- Between a toy's driven axle and its free-turning wheel, this part carries the drive. It must pass the motor's peak of 0.11 N m and slip below 0.2 N m, again and again, when a child forces the wheel.
- Datum: the gearbox lid's outer face, measured along the axle.
- Axle: 2.5 mm steel, knurled from 0.6 to 3.4 mm.
- Wheel: a ring 14.8 mm across from 3.8 to 6.6 mm, with 12 V-shaped notches 0.7 mm deep, their sides at 45 degrees. The web behind it is at 6.6 mm, and the rim's inside is 31 mm across.
- Two screw heads on the lid stand 1.9 mm high, 12.7 mm from the axle.
- Either direction of rotation; indoors. 200,000 a year.

The slip torque has to come from a spring that moulds to size and does not tire. Two straight beams do it, in acetal, and frame, spoke and sleeve come in the same shot.

Each beam is 21.6 mm long, 1 mm thick and 3 mm wide, held at both ends. Its nose sits 0.5 mm deep in a notch. To slip, it must bend by that much: 192 × 2,700 × 0.25 / 21.6³ = 12.9 N/mm, so 6.4 N. On 45 degree flanks with friction of 0.2 to 0.25, two noses at 7.2 mm radius hold about 0.14 to 0.15 N m. The beam sees some 35 MPa, which acetal takes repeatedly.

The frame's corners reach 14.7 mm from the axle, inside the rim's 15.5. A 6 mm wide spoke joins the frame to the sleeve. It starts 2.4 mm above the lid and passes the screw heads by 0.5 mm. Sleeve and spoke cover the whole knurl with a 2.46 mm bore.

The model, in CadQuery:

```python
"""Wheel clutch. A frame of two sprung beams, each with a nose, on a spoke and a sleeve that is pressed on the axle's knurl.

Z runs outward along the axle; the gearbox lid's outer face lies at Z = 38.7.
"""

import math
import cadquery as cq

DRAFT = 1  # degrees
SLOPE = math.tan(math.radians(DRAFT))
LEAD_IN = 0.3
AXLE_D = 2.5
CLUTCH_R = 7.4
CLUTCH_BITE = 0.5
CLUTCH_GAP = 0.25
CLUTCH_BEAM_L, CLUTCH_BEAM_T, CLUTCH_BAR = 21.6, 1, 2
CLUTCH_Z, SPOKE_Z, SLEEVE_Z = (42.1, 45.1), (41.1, 42.3), 39


def post(d, z0, z1, slope=SLOPE):
    """A boss or a core pin, d across at z0, that narrows toward z1."""
    return turned([(0, z0), (d / 2, z0), (d / 2 - slope * abs(z1 - z0), z1), (0, z1)])


def turned(profile):
    """A solid of revolution about Z from its profile (radius, z)."""
    return cq.Workplane("XZ").polyline(profile).close().revolve(360, (0, 0, 0), (0, 1, 0))


def bore(d, z0, z1):
    """A through bore with a lead-in at z0."""
    way = math.copysign(1, z1 - z0)
    return turned([(0, z0), (d / 2 + LEAD_IN, z0), (d / 2, z0 + LEAD_IN * way), (d / 2, z1), (0, z1)])


def clutch_nose(tip):
    """A nose with flanks at 45 degrees that points at the axle, on X."""
    return (
        cq.Workplane("XY", origin=(0, 0, CLUTCH_Z[0]))
        .polyline([(tip, -0.15), (tip + 1.2, -1.35), (tip + 1.2, 1.35), (tip, 0.15)])
        .close()
        .extrude(CLUTCH_Z[1] - CLUTCH_Z[0])
    )


def rounded_block(width, length, r):
    """A block as high as the frame, with rounded upright edges."""
    return (
        cq.Workplane("XY", origin=(0, 0, CLUTCH_Z[0]))
        .rect(width, length)
        .extrude(CLUTCH_Z[1] - CLUTCH_Z[0])
        .edges("|Z")
        .fillet(r)
    )


x, y = CLUTCH_R + CLUTCH_GAP, CLUTCH_BEAM_L / 2
nose = clutch_nose(CLUTCH_R - CLUTCH_BITE)
spoke = (
    cq.Workplane("XY", origin=(0, 0, SPOKE_Z[0]))
    .rect(6, 2 * (y + CLUTCH_BAR))
    .extrude(SPOKE_Z[1] - SPOKE_Z[0])
)
clutch = (
    rounded_block(2 * (x + CLUTCH_BEAM_T), 2 * (y + CLUTCH_BAR), 2)
    .cut(rounded_block(2 * x, 2 * y, 0.8))
    .union(nose)
    .union(nose.rotate((0, 0, 0), (0, 0, 1), 180))
    .union(spoke)
    .union(post(5.6, SPOKE_Z[0], SLEEVE_Z))
    .cut(bore(AXLE_D - 0.04, SLEEVE_Z, CLUTCH_Z[1]))
)

result = clutch
```
